Second reduction in a small servo, placed right above the motor's pinion. Sizes in mm, from its underside on the axis, z up.

- Fixed tower beneath: 6.0 across, top at z 0.75. The gear must stay centred on it until its 1.0 steel pin is lowered through from above.
- Both mating gears are nylon and share an axis 7.1 away.
- Driven at 47:10 by a pinion of 10 teeth, module 0.25, 25°, tip 3.14, z -0.45 to 1.95.
- Drives at 8:27 a wheel of 27 teeth, module 0.4, 25°, tip 11.56, z 2.0 to 4.7, which is dropped in afterwards.
- A wheel turns below z -0.45; the cover's boss is at z 5.2.
- Torque 36 N mm in a momentary stall; speed up to about 1,100 rpm.
- 100,000 a year, greased for life.

The tower takes up the middle of the wheel's level, so the gear is shaped like a hat. A hollow 0.8 mm deep and 6.3 mm wide at its roof fits over the tower with 0.15 mm a side. That centres the gear until the pin arrives, and the gear rests on the tower's top.

I mould it in acetal, because both neighbours are nylon. The wheel has 47 teeth, 12.04 mm across the tips, and is 1.6 mm thick, which leaves 0.4 mm to the wheel above. The pinion has eight teeth and brings the height to 5.1 mm, 0.1 mm short of the cover's boss.

The pinion's root circle is 2.44 mm and the bore 1.03 mm, so 0.7 mm of wall stands under the teeth. Its upper tooth ends are chamfered for the wheel that drops in later. Rounded roots lower the stress in a stall. The three gates sit outside the hollow, in dimples.

The model, in CadQuery:

```python
"""Second gear."""

from math import acos, cos, hypot, pi, radians, sin, tan
import cadquery as cq


class Teeth:
    def __init__(self, count, shift, tip_d):
        self.count, self.shift, self.tip_d = count, shift, tip_d


class Mesh:
    def __init__(self, module, pressure_angle, backlash, centres, pinion, wheel):
        self.module, self.pressure_angle, self.backlash = module, pressure_angle, backlash
        self.centres, self.pinion, self.wheel = centres, pinion, wheel


DRAFT = 0.5
SLOPE = tan(radians(DRAFT))
PLAY = 0.05
BLEND = 0.3  # radius of inside corners
LEAD_IN = 0.3
PIN_PLAY = 0.03
TOWER_D = 6
TOWER_TOP = 20.35
MIDDLE_X, MOTOR_X = 0.7, -6.4
MESH_2 = Mesh(0.25, 25, 0.16, MIDDLE_X - MOTOR_X, Teeth(10, 0.4, 3.14), Teeth(47, -0.5, 12.04))
MESH_3 = Mesh(0.4, 25, 0.1, MIDDLE_X - MOTOR_X, Teeth(8, 0.4, 4.21), Teeth(27, -0.14, 11.56))
SECOND_Z, SECOND_FACE, SECOND_H = 19.6, 1.6, 5.1
CUP_ROOM = 0.15  # the second gear is hollow over the tower, which centres it until its pin comes
TOOTH_CHAMFER = 0.25  # on the ends that slide into mesh
GATE_DIMPLE_D, GATE_DIMPLE_DEPTH = 1.2, 0.15  # a ring of three under each wheel sinks the gates' stubs, clear of the thrust faces
SECOND_GATES_R = 4.2
SHORT_PIN_D = 1


def turned(*corners):
    """A solid of revolution about Z from corners (r, z)."""
    return cq.Workplane("XZ").polyline(corners).close().revolve(360, (0, 0, 0), (0, 1, 0))


def peg(d, tip, root):
    """A drafted round boss or core pin, d across at its tip."""
    return turned((0, tip), (d / 2, tip), (d / 2 + abs(root - tip) * SLOPE, root), (0, root))


def bore(d, mouth, end, lead_in=LEAD_IN):
    """A straight hole from its chamfered mouth to its end."""
    way = 1 if end > mouth else -1
    return turned((0, mouth), (d / 2 + lead_in, mouth), (d / 2, mouth + way * lead_in), (d / 2, end), (0, end))


def root_d(mesh, mate):
    """Root diameter of the gear that runs with mate, whose tips it clears by a quarter of the module."""
    return 2 * mesh.centres - mate.tip_d - mesh.module / 2


def involute(mesh, teeth, mate, first):
    """Outline of an involute spur gear with fully rounded roots; its first tooth points along the angle first."""
    count, module = teeth.count, mesh.module
    angle, pitch_r = radians(mesh.pressure_angle), module * count / 2
    base_r = pitch_r * cos(angle)
    tip_r, root_r = teeth.tip_d / 2, root_d(mesh, mate) / 2
    thickness = module * (pi / 2 + 2 * teeth.shift * tan(angle) - mesh.backlash / 2)

    def roll(r):
        return acos(min(base_r / r, 1))

    def half_tooth(r):
        return thickness / (2 * pitch_r) + tan(angle) - angle - tan(roll(r)) + roll(r)

    def point(r, tooth, side):
        turn = radians(first) + 2 * pi * tooth / count + side * half_tooth(r)
        return r * cos(turn), r * sin(turn)

    # each gap ends in one arc that is tangent to both flanks
    foot_r = root_r
    for _ in range(6):
        half_gap = pi / count - half_tooth(foot_r)
        across = foot_r * sin(half_gap)
        foot_r = hypot(root_r + across * tan(pi / 4 - (half_gap + roll(foot_r)) / 2), across)
    start_r = max(base_r, foot_r)
    radii = [start_r + (tip_r - start_r) * (k / 4) ** 1.5 for k in range(5)]

    outline = cq.Workplane("XY").moveTo(*point(foot_r, 0, -1))
    for k in range(count):
        if foot_r < start_r:
            outline = outline.lineTo(*point(start_r, k, -1))
        outline = (
            outline.spline([point(r, k, -1) for r in radii[1:]], includeCurrent=True)
            .threePointArc(point(tip_r, k, 0), point(tip_r, k, 1))
            .spline([point(r, k, 1) for r in radii[-2::-1]], includeCurrent=True)
        )
        if foot_r < start_r:
            outline = outline.lineTo(*point(foot_r, k, 1))
        outline = outline.threePointArc(point(root_r, k + 0.5, 0), point(foot_r, k + 1, -1))
    return outline.close()


def wheel(mesh, toward_pinion=180):
    return involute(mesh, mesh.wheel, mesh.pinion, first=toward_pinion)


def pinion(mesh):
    return involute(mesh, mesh.pinion, mesh.wheel, first=180 / mesh.pinion.count)


def tooth_chamfer(teeth, end):
    """The ring that is cut from the upper ends of a gear's teeth."""
    r = teeth.tip_d / 2
    return turned((r - 2 * TOOTH_CHAMFER, end), (r + 2 * TOOTH_CHAMFER, end - 2 * TOOTH_CHAMFER), (r + 2 * TOOTH_CHAMFER, end))


def gate_dimples(ring_r):
    """The three dimples in a wheel's underside."""
    dimple = peg(GATE_DIMPLE_D, GATE_DIMPLE_DEPTH, 0).val()
    return cq.Workplane("XY").polarArray(ring_r, 0, 360, 3).eachpoint(lambda loc: dimple.moved(loc))


def second_gear_cup():
    # The hollow over the tower, on whose top the gear rests
    r, depth = TOWER_D / 2 + CUP_ROOM, TOWER_TOP + PLAY - SECOND_Z
    return turned((0, 0), (r + PLAY, 0), (r, depth), (0, depth)).faces(">Z").edges().fillet(BLEND)


# Its pin comes in from above, with the top cover
result = (
    pinion(MESH_3)
    .extrude(SECOND_H)
    .cut(tooth_chamfer(MESH_3.pinion, SECOND_H))
    .union(wheel(MESH_2, toward_pinion=0).extrude(SECOND_FACE))
    .cut(second_gear_cup())
    .cut(gate_dimples(SECOND_GATES_R))
    .cut(bore(SHORT_PIN_D + PIN_PLAY, SECOND_H, 0))
)
```
